The front strip of a griddle's worktop is where the cook leans, and it forms one side of the wet gutter round the plate. Take x and y from the plate's centre, y rearward, and z = 0 at the worktop's top. The gutter's opening is 774 x 580 with 32 mm corners, which are separate curved pieces; its floor is 47 to 55 below the top. The narrow side strips join at y -258. The ends fit between panels 847 apart, which will be cut to this strip's profile, and rails support it from below, with 8 mm holes for M5 studs at x ±407, y -315. Below z -56.5 the panels' front posts stand 760 apart, from y -375 to -340. A control cover meets it at z -55, with M5 screws from below at x ±300, y -362. The cover's panel has its back face at y -347, and must not tip rearward when unscrewed. The front edge may reach y -410. Hot fat, water and scrapers are daily use. Quantity: 300 a year, no press tools.

Without press tools this is a laser blank and a brake job, in 2 mm 304 so that it can be welded and dressed. From the gutter's edge at y -290 the top runs 110 mm forward to y -400.

The front edge is bent to a 16 mm outside radius, kind to someone leaning on it. It then drops to z -55 and returns inward, which stiffens it and gives the cover a seat. Holes of 6.4 mm in the return take clinch nuts for the cover's screws. The return ends in a lip 12 mm deep at y -347, against which the cover's panel rests when unscrewed. The lip is 738 mm long, which leaves 11 mm to each post.

The gutter wall is folded down 57 mm, enough to cover the floor's 2 mm edge at the deep end. It is straight for 710 mm and stops where the curved corners begin. Small reliefs free the bend there, and the corner welds fill them. Two M5 x 12 studs, welded under the top at x ±407, y -315 after bending, bolt the strip to the rails; the model leaves them out.

The model, in CadQuery:

```python
"""Front land."""

import cadquery as cq

W = 850
D = 800
T, T2 = 1.5, 2  # sheet of the panels; of the worktop
PLAY, GAP = 0.5, 1  # between fixed pieces; round those that are taken out
POST_W = 45
SKIRT, NOSE_R = 55, 16  # the worktop's edge
INNER = W / 2 - T
POST_X = W / 2 - POST_W
BAY = 2 * (POST_X - GAP)  # width of what fits between the posts
CLINCH_HOLE = 6.4
TOP_W = 2 * INNER - PLAY  # the sides are drawn up to it; a bead of silicone in each seam is left out
WELL_W, WELL_D, WELL_R = 774, 580, 32
WELL_H = 55  # at the gutter's deep end
CORNER_X = WELL_W / 2 - WELL_R
CORNER_Y = WELL_D / 2 - WELL_R
WALL_H = WELL_H + T2
STOP_H = 12
FASCIA_Y = -350
PANEL_BACK = FASCIA_Y + 2 * T
COVER_SCREW_Y = -362
COVER_SCREW_XS = (-300, 300)


def wide_land(edge_r, turn_in):
    edge, wall = -D / 2, -WELL_D / 2
    top = (
        cq.Workplane("YZ")
        .moveTo(-CORNER_Y, 0)
        .lineTo(edge + edge_r, 0)
        .tangentArcPoint((edge, -edge_r), relative=False)
        .lineTo(edge, -SKIRT + 2 * T2)
        .tangentArcPoint((edge + 2 * T2, -SKIRT), relative=False)
        .lineTo(edge + turn_in, -SKIRT)
        .lineTo(edge + turn_in, -SKIRT + T2)
        .lineTo(edge + 2 * T2, -SKIRT + T2)
        .tangentArcPoint((edge + T2, -SKIRT + 2 * T2), relative=False)
        .lineTo(edge + T2, -edge_r)
        .tangentArcPoint((edge + edge_r, -T2), relative=False)
        .lineTo(-CORNER_Y, -T2)
        .close()
        .extrude(TOP_W / 2, both=True)
    )
    well = cq.Workplane("XY").rect(WELL_W, WELL_D).extrude(-T2).edges("|Z").fillet(WELL_R)
    bend = cq.Workplane("XY").rect(2 * CORNER_X, WELL_D + 4 * T2).extrude(-T2)
    reliefs = (
        cq.Workplane("XY")
        .pushPoints([(i * (CORNER_X + T2 / 2), wall - T2) for i in (-1, 1)])
        .slot2D(4 * T2, T2, 90)  # bend reliefs, which the corners' welds fill
        .extrude(-T2)
    )
    well_wall = (
        cq.Workplane("YZ")
        .moveTo(wall, -WALL_H)
        .lineTo(wall, -2 * T2)
        .tangentArcPoint((wall - 2 * T2, 0), relative=False)
        .lineTo(wall - 3 * T2, 0)
        .lineTo(wall - 3 * T2, -T2)
        .lineTo(wall - 2 * T2, -T2)
        .tangentArcPoint((wall - T2, -2 * T2), relative=False)
        .lineTo(wall - T2, -WALL_H)
        .close()
        .extrude(CORNER_X, both=True)
    )
    return top.cut(well).cut(bend).cut(reliefs).union(well_wall)


stop = (
    cq.Workplane("YZ")
    .moveTo(PANEL_BACK - 3 * T2, -SKIRT)
    .lineTo(PANEL_BACK - T2, -SKIRT)
    .tangentArcPoint((PANEL_BACK, -SKIRT - T2), relative=False)
    .lineTo(PANEL_BACK, -SKIRT - STOP_H)
    .lineTo(PANEL_BACK + T2, -SKIRT - STOP_H)
    .lineTo(PANEL_BACK + T2, -SKIRT - T2)
    .tangentArcPoint((PANEL_BACK - T2, -SKIRT + T2), relative=False)
    .lineTo(PANEL_BACK - 3 * T2, -SKIRT + T2)
    .close()
    .extrude((BAY - 20) / 2, both=True)
)

screw_holes = (
    cq.Workplane("XY", origin=(0, 0, -SKIRT))
    .pushPoints([(x, COVER_SCREW_Y) for x in COVER_SCREW_XS])
    .circle(CLINCH_HOLE / 2)
    .extrude(3, both=True)
)

result = wide_land(NOSE_R, D / 2 + PANEL_BACK - T2).union(stop).cut(screw_holes)
```
